This is the body of a drone payload dropper. It carries a servo and a sliding pin that holds two loads. X runs along the pin, Y to the front, Z up.

- Aircraft: face at Z 39; M3 holes in rows at Y 5.4 and 11.9, spaced 15 to 45 mm about X 31.
- Servo: case 40.5 × 20 mm, centred at X 28, Z 24.7, entering from behind. Ears seat at Y −3.8; four M3 screws on 49.5 × 10 mm. On each ear, next to the case, a rib 1.2 mm wide at Z 24.7 stands 1.6 mm forward of the seat, and must pass between the pads.
- Pin: 4.9 mm, greased, axis at Y 8, Z 6. Its tip stops at X 63.5, 75.8 and 88.6. From open, tail at X 19.5, a link pushes it forward and 20° downward. The link's underside passes at Z 3.8.
- Loads: rings up to 8 mm thick, 137 N at either place.

The servo's arm sweeps from 52° toward −X to 38° toward +X, below X 18, Z 24.7, radius 24 mm, Y 5 to 13. Dry outdoor use; 1,500 a year.

At 1,500 a year a casting tool is hard to pay back, and the offset 137 N wants a strong alloy. I mill the frame from 6061-T6 flat bar and anodise it.

Three prongs carry the pin in 5 mm bores, drilled in one line for 0.1 mm of play. The gaps between them are 9 mm wide for the 8 mm rings, with round roofs. The inner prong is 10 mm long because it is the only prong round the open pin.

The link's downward push would cock the pin in that short guide. A ramped block under the pin, behind the guide, stops this. Its top is at Z 3.45, just below the bore floor at 3.5 and 0.35 mm under the link.

The servo passes through a 41.3 × 21 mm window, with corners relieved for its nearly square case. Four tapped pads, 3.8 mm high, put the ears at their height and give the M3 screws more thread than the 2.5 mm plate. Four 25 mm slots in the flange cover the aircraft's hole spacings.

The part in build123d (millimetres):

```python
"""Frame."""

from math import hypot
from build123d import *

FRAME_L, FRAME_H = 89, 39
PLATE_L, PLATE_T, PLATE_LOW, PLATE_R = 56, 2.5, 10, 3
FLANGE_L, FLANGE_W, FLANGE_T, ROOT_R = 62, 15.7, 2.5, 0.5
SLOT_L, SLOT_W, SLOT_PITCH, SLOT_ROWS = 25, 3.4, 30, (5.4, 11.9)  # for M3 screws
HOOK_D, BAY, PRONG, GUIDE, BAY_Z = 12.5, 9, 3.7, 10, 15
BLEND_R, CORNER_R, NECK_R, EDGE, LEAD_IN = 3.2, 1, 2, 0.2, 0.3
REST_X, REST_L, REST_GAP, REST_END, REST_RAMP = 29.3, 16.1, 0.05, 1.1, 3.6
WINDOW_L, WINDOW_W, RELIEF_D, RELIEF_IN = 41.3, 21, 3.2, 1.1
PAD_H, PAD_GAP = 3.8, 4.2
PIN_Y, PIN_Z, BORE = 8, 6, 5
SERVO_X, SERVO_Z = 28, 24.7
EAR_HOLES = (49.5, 10)
EAR_SCREW = 3
ARCH_R = BAY / 2 + PRONG
BAYS = (FRAME_L - ARCH_R - BAY - PRONG, FRAME_L - ARCH_R)
GUIDE_X = BAYS[0] - BAY / 2 - GUIDE
FLANGE_Z = FRAME_H - FLANGE_T
REST_H = PIN_Z - BORE / 2 - REST_GAP
CASE_W = 20
LOW = (Align.MIN, Align.MIN)


def level(z):
    return Plane.XY.offset(z)


def face_plane(y):
    """The frame's X and Z, at y; it looks toward the back."""
    return Plane.XZ.offset(-y)


def corners(sketch, *points):
    return [min(sketch.vertices(), key=lambda v: hypot(v.X - x, v.Y - y)) for x, y in points]


def bay_outlines():
    with BuildSketch() as bays:
        with Locations(*[(x, 0) for x in BAYS]):
            SlotOverall(2 * BAY_Z + BAY, BAY, rotation=90)
    return bays.sketch


def hook_outline():
    wall = BAYS[0] - ARCH_R
    with BuildSketch() as hook:
        with Locations((wall, 0)):
            Rectangle(FRAME_L - wall, BAY_Z, align=LOW)
        with Locations(*[(x, BAY_Z) for x in BAYS]):
            Circle(ARCH_R)
        with Locations((GUIDE_X, 0)):
            Rectangle(GUIDE, PLATE_LOW, align=LOW)
        fillet(corners(hook, (sum(BAYS) / 2, BAY_Z + ARCH_R), (wall, PLATE_LOW)), BLEND_R)
        fillet(corners(hook, (GUIDE_X, 0), (GUIDE_X, PLATE_LOW)), CORNER_R)
        add(bay_outlines(), mode=Mode.SUBTRACT)
    return hook.sketch


def plate_outline(neck_r=NECK_R):
    neck, gap = BAY_Z + ARCH_R, GUIDE_X - REST_X - REST_L
    with BuildSketch() as plate:
        Polygon((0, PLATE_LOW), (REST_X, PLATE_LOW), (REST_X, 0), (REST_X + REST_L, 0), (REST_X + REST_L, PLATE_LOW - gap / 2), (BAYS[0], PLATE_LOW - gap / 2),
                (BAYS[0], neck), (PLATE_L, neck), (PLATE_L, FLANGE_Z), (FLANGE_L, FLANGE_Z), (FLANGE_L, FRAME_H), (0, FRAME_H), align=None)
        fillet(corners(plate, (0, PLATE_LOW)), PLATE_R)
        fillet(corners(plate, (PLATE_L, neck)), BLEND_R)
        fillet(corners(plate, (REST_X, PLATE_LOW), (PLATE_L, FLANGE_Z)), neck_r)
        with Locations((GUIDE_X - gap / 2, PLATE_LOW - gap / 2)):
            Circle(gap / 2, mode=Mode.SUBTRACT)
        add(bay_outlines(), mode=Mode.SUBTRACT)
        add(hook_outline())
    return plate.sketch


def rest_outline():
    """The ramped block just under the pin. It carries the tail while the link pushes the pin out of its guide, so that the pin does not cock."""
    end = REST_X + REST_L
    with BuildSketch() as rest:
        Polygon((REST_X, 0), (end, 0), (end, REST_END), (end - REST_RAMP, REST_H), (REST_X + REST_RAMP, REST_H), (REST_X, REST_END), align=None)
    return rest.sketch


def flange_outline():
    with BuildSketch() as flange:
        with Locations((0, FLANGE_Z)):
            Rectangle(FLANGE_L, FLANGE_T, align=LOW)
    return flange.sketch


def flange_root():
    """The fillet between flange and plate, seen along X."""
    with BuildSketch(Plane.YZ) as root:
        with Locations((PLATE_T - EDGE, FLANGE_Z - ROOT_R)):
            Rectangle(ROOT_R + EDGE, ROOT_R, align=LOW)
        with Locations((PLATE_T + ROOT_R, FLANGE_Z - ROOT_R)):
            Circle(ROOT_R, mode=Mode.SUBTRACT)
    return root.sketch


def window_outline():
    with BuildSketch() as window:
        with Locations((SERVO_X, SERVO_Z)):
            Rectangle(WINDOW_L, WINDOW_W)
            with GridLocations(WINDOW_L - 2 * RELIEF_IN, WINDOW_W - 2 * RELIEF_IN, 2, 2):
                Circle(RELIEF_D / 2)
    return window.sketch


def pad_outlines():
    length, width = (PLATE_L - WINDOW_L) / 2, (CASE_W - PAD_GAP) / 2
    with BuildSketch() as pads:
        with Locations((SERVO_X, SERVO_Z)):
            with GridLocations(PLATE_L - length, CASE_W - width, 2, 2):
                RectangleRounded(length, width, CORNER_R)
    return pads.sketch


EAR_PLACES = [(SERVO_X + i * EAR_HOLES[0] / 2, SERVO_Z + k * EAR_HOLES[1] / 2) for i in (-1, 1) for k in (-1, 1)]
SLOT_PLACES = [(FLANGE_L / 2 + i * SLOT_PITCH / 2, y) for y in SLOT_ROWS for i in (-1, 1)]

with BuildPart() as frame:
    extrude(face_plane(0) * plate_outline(), -PLATE_T)
    chamfer([e for face in frame.faces().filter_by(Axis.Y) for e in face.edges()], EDGE)
    for outline, depth in ((hook_outline(), HOOK_D), (rest_outline(), HOOK_D), (flange_outline(), FLANGE_W)):
        extrude(face_plane(EDGE) * outline, EDGE - depth)
    chamfer(frame.edges().filter_by_position(Axis.Y, HOOK_D - 0.01, HOOK_D + 0.01), EDGE)
    chamfer(frame.faces().sort_by(Axis.Y)[-1].edges(), EDGE)
    add(extrude(flange_root(), FLANGE_L, mode=Mode.PRIVATE) & extrude(face_plane(0) * plate_outline(), -FLANGE_W, mode=Mode.PRIVATE))
    extrude(face_plane(EDGE) * pad_outlines(), PAD_H + EDGE)
    extrude(face_plane(0) * window_outline(), FLANGE_W, both=True, mode=Mode.SUBTRACT)
    with BuildSketch(level(FLANGE_Z)):
        with Locations(*SLOT_PLACES):
            SlotOverall(SLOT_L, SLOT_W)
    extrude(amount=FLANGE_T, mode=Mode.SUBTRACT)
    top = frame.faces().sort_by(Axis.Z)[-1]
    chamfer([*top.outer_wire().edges().filter_by(Axis.Y), *(e for w in top.inner_wires() for e in w.edges())], EDGE)
    for x, z in EAR_PLACES:
        for y, way in ((PLATE_T, 1), (-PAD_H, -1)):
            with Locations(Plane((x, y, z), z_dir=(0, way, 0))):
                CounterSinkHole(EAR_SCREW / 2, EAR_SCREW / 2 + EDGE, PLATE_T + PAD_H, 90)
    with Locations(Plane((FRAME_L, PIN_Y, PIN_Z), z_dir=(1, 0, 0))):
        CounterSinkHole(BORE / 2, BORE / 2 + LEAD_IN, FRAME_L - GUIDE_X + 1, 90)

result = frame.part
```
